On top of a robot's outer arm sit the sockets for the gripper's lines. They need a carrier under the plastic cover, which is also screwed to it. x runs rearward from the tool's axis; depths are below the cover's inner top face.

The cover's opening is 71 mm wide, from x = 144 to 301, with M4 screws at (147, 0), (186, ±32) and (261, ±32). A conduit with an M32 thread comes in at (275, 0). To be placed freely: an RJ45 coupler (17 × 19 mm cut-out), a 15-pole D-sub, bulkhead air unions M12 and two M14, an M16 lamp and an M12 button.

Two sheet legs, 52 mm wide about x = 224, have their outer faces 37 mm from the middle and end 5.5 mm deep. At the arm's tail, x = 325, horizontal M4 screws from the cover and the frame arrive 117.5 and 147.5 mm deep.

Plugging in presses with up to 100 N. 1,500 a year.

One 2 mm sheet of DC01 can hold every socket and still reach the tail, so this is a laser-cut part with a few bends.

The plate is 78 mm wide and backs nearly all of the edge of the cover's opening. Self-clinching M4 nuts take the cover's screws, since nobody can hold a nut there once the cover is on. The conduit's hole is 32.5 mm and plain, so its fitting drops in unturned and a locknut draws it down.

A lap 20 mm deep is bent down on each side, over the outside of the legs, and is spot welded to them. Reliefs at its ends keep the bends from tearing the plate. A tail 20 mm wide slopes down to x = 325, where two more clinch nuts tie in the cover and the frame.

The conduit stands 25 mm beyond the legs. 100 N there bends a strip 68 × 2 mm with about 55 MPa. The front air union is the worse place: it stands 35 mm before the legs, and the RJ45 cut-out leaves a strip of only 51 × 2 mm, which 100 N bends with about 103 MPa. DC01 yields at 140 MPa or more, so it holds. Zinc plating follows the welding.

The part in build123d (millimetres):

```python
"""Connector bracket.

x runs rearward from the tool's axis. z is the height over the robot's table; depths count down from the cover's inner top face, at z = 418.5.
"""

import math
from build123d import *

LINK_2 = 275
CLEAR = {3: 3.4, 4: 4.5, 6: 6.6, 8: 9}
COVER_WALL = 2.5
SHEET = 2
CLINCH_HOLE = 5.4
CONDUIT_HOLE = 32.5
NETWORK_CUT, NETWORK_PITCH = (17, 19), 30  # RJ45 panel coupler
DSUB_CUT = (30.5, 13)
DSUB_PITCH = 33.3
DSUB_LEAN, DSUB_CORNER, DSUB_HOLE = 10, 2.1, 3.2
AIR_THREAD = {4: 12, 6: 14}  # bulkhead unions, M12 x 1 and M14 x 1
COVER_TOP = 421
OPENING_REAR = 301
OPENING_HALF = 35.5
TOP_SCREWS = [(147, 0), (186, -32), (186, 32), (261, -32), (261, 32)]
TAIL_SCREW_COVER, TAIL_SCREW_FRAME = (332, 301), (331, 271)  # x of the seat, z
BRACKET_TOP = COVER_TOP - COVER_WALL
BRACKET_FRONT, BRACKET_REAR, BRACKET_HALF, BEND_R = 140.5, 298.5, 39, 2
LEG_X = 224
LEG_W = 52
LAP = 20
TAIL_X, TAIL_W, TAIL_LOW, TAIL_KNEE, TAIL_ROOT = 325, 20, 263, 314, 303
TOP_AIR_4, TOP_AIR_6 = (163, 0), [(166, -19), (166, 19)]
TOP_NETWORK, TOP_DSUB, LAMP_AT, BUTTON_AT = (193, 6), (220, -22), (227, 0), (244, 21)
LAMP_THREAD, BUTTON_THREAD = 16, 12


def tan(degrees):
    return math.tan(math.radians(degrees))


def polar(radius, degrees, centre=(0, 0)):
    return (centre[0] + radius * math.cos(math.radians(degrees)), centre[1] + radius * math.sin(math.radians(degrees)))


def rod(d, low, high, centre=(0, 0)):
    return Solid.make_cylinder(d / 2, high - low, Plane((*centre, low)))


def stadium(a, b, radius, z):
    """The outline round the line from a to b."""
    heading = math.degrees(math.atan2(b[1] - a[1], b[0] - a[0]))
    p = [(*polar(radius, heading + turn, end), z) for end, turns in ((b, (-90, 0, 90)), (a, (90, 180, 270))) for turn in turns]
    return Wire([Edge.make_three_point_arc(*p[:3]), Edge.make_line(p[2], p[3]), Edge.make_three_point_arc(*p[3:]), Edge.make_line(p[5], p[0])])


def upright(side):
    """A closed outline from its +x side."""
    return list(side) + [(-x, y) for x, y in side[::-1]]


def folded(line, thickness, radius):
    """The section of a bent sheet: its left face follows the line, with that inner radius in each bend."""
    points = [Vector(p) for p in line]
    ways = [(b - a).normalized() for a, b in zip(points, points[1:])]
    right = [Vector(w.Y, -w.X) for w in ways]
    mitres = [right[0], *[(a + b) / (1 + a.dot(b)) for a, b in zip(right, right[1:])], right[-1]]
    others = [p + m * thickness for p, m in zip(points, mitres)]
    section = Face(Wire.make_polygon(others + points[::-1]))
    for k in range(1, len(points) - 1):
        leftward = ways[k - 1].cross(ways[k]).Z > 0
        for corner, inside in ((points[k], leftward), (others[k], not leftward)):
            section = section.fillet_2d(radius + thickness * (not inside), [section.vertices().sort_by_distance(corner)[0]])
    return section


J2_AT = (LINK_2, 0)


def pair(centre, pitch, upright):
    return [(centre[0] + k * pitch / 2 * (not upright), centre[1] + k * pitch / 2 * upright) for k in (-1, 1)]


TOP_SOCKET_HOLES = pair(TOP_NETWORK, NETWORK_PITCH, False) + pair(TOP_DSUB, DSUB_PITCH, False)


def circles(d, points):
    """Round holes in the sketch that is being drawn."""
    with Locations(*points):
        Circle(d / 2, mode=Mode.SUBTRACT)


def window(size, centre, upright=False):
    with Locations(centre):
        RectangleRounded(*size, 1, rotation=90 * upright, mode=Mode.SUBTRACT)


def d_shape(length, width):
    """A D-sub's outline, with its wide side toward +y."""
    x, y = length / 2 - DSUB_CORNER, width / 2 - DSUB_CORNER
    return Face(Wire.make_polygon(upright([(x - 2 * y * tan(DSUB_LEAN), -y), (x, y)])).offset_2d(DSUB_CORNER))


def dsub_window(centre, turn=0):
    """The cut-out for a DA-15, with both screw holes opened into it."""
    with Locations(Location(centre, turn)):
        add(d_shape(*DSUB_CUT), mode=Mode.SUBTRACT)
        SlotCenterToCenter(DSUB_PITCH, DSUB_HOLE, mode=Mode.SUBTRACT)


def bracket_top():
    """The connector plate's outline and holes."""
    rear_centre = OPENING_REAR - OPENING_HALF - 2
    with BuildSketch() as top:
        add(Face(stadium((BRACKET_FRONT + BRACKET_HALF, 0), (rear_centre, 0), BRACKET_HALF, 0)))
        add(Face.make_rect(2 * BRACKET_REAR, 100), mode=Mode.INTERSECT)
        window(NETWORK_CUT, TOP_NETWORK, upright=True)
        dsub_window(TOP_DSUB)
        circles(AIR_THREAD[4] + 0.4, [TOP_AIR_4])
        circles(AIR_THREAD[6] + 0.4, TOP_AIR_6)
        circles(LAMP_THREAD + 0.4, [LAMP_AT])
        circles(BUTTON_THREAD + 0.4, [BUTTON_AT])
        circles(CONDUIT_HOLE, [J2_AT])
        circles(CLINCH_HOLE, TOP_SCREWS)
        circles(CLEAR[3], TOP_SOCKET_HOLES[:2])
        with Locations(*[(LEG_X, s * BRACKET_HALF) for s in (-1, 1)]):  # reliefs at the laps' bends
            RectangleRounded(LEG_W + 2 * SHEET, 2 * (BEND_R + SHEET + 1), 0.9, mode=Mode.SUBTRACT)
    return top.sketch


LAP_LINE = [(BRACKET_HALF - BEND_R - SHEET - 2, BRACKET_TOP), (BRACKET_HALF, BRACKET_TOP), (BRACKET_HALF, BRACKET_TOP - LAP)]
TAIL_LINE = [(BRACKET_REAR - 1, BRACKET_TOP), (TAIL_ROOT, BRACKET_TOP), (TAIL_X, TAIL_KNEE), (TAIL_X, TAIL_LOW)]

with BuildPart() as bracket:
    extrude(Plane.YZ.offset(LEG_X - LEG_W / 2) * folded(LAP_LINE, SHEET, BEND_R), LEG_W, dir=(1, 0, 0))
    mirror(about=Plane.XZ)
    extrude(Pos(0, 0, BRACKET_TOP) * bracket_top(), SHEET, dir=(0, 0, -1))
    extrude(Plane.XZ.offset(-TAIL_W / 2) * folded(TAIL_LINE, SHEET, BEND_R), TAIL_W, dir=(0, -1, 0))
    with Locations(Plane.YZ), Locations((0, TAIL_SCREW_COVER[1]), (0, TAIL_SCREW_FRAME[1])):
        add(rod(CLINCH_HOLE, TAIL_X - SHEET, TAIL_X), mode=Mode.SUBTRACT)

result = bracket.part
```
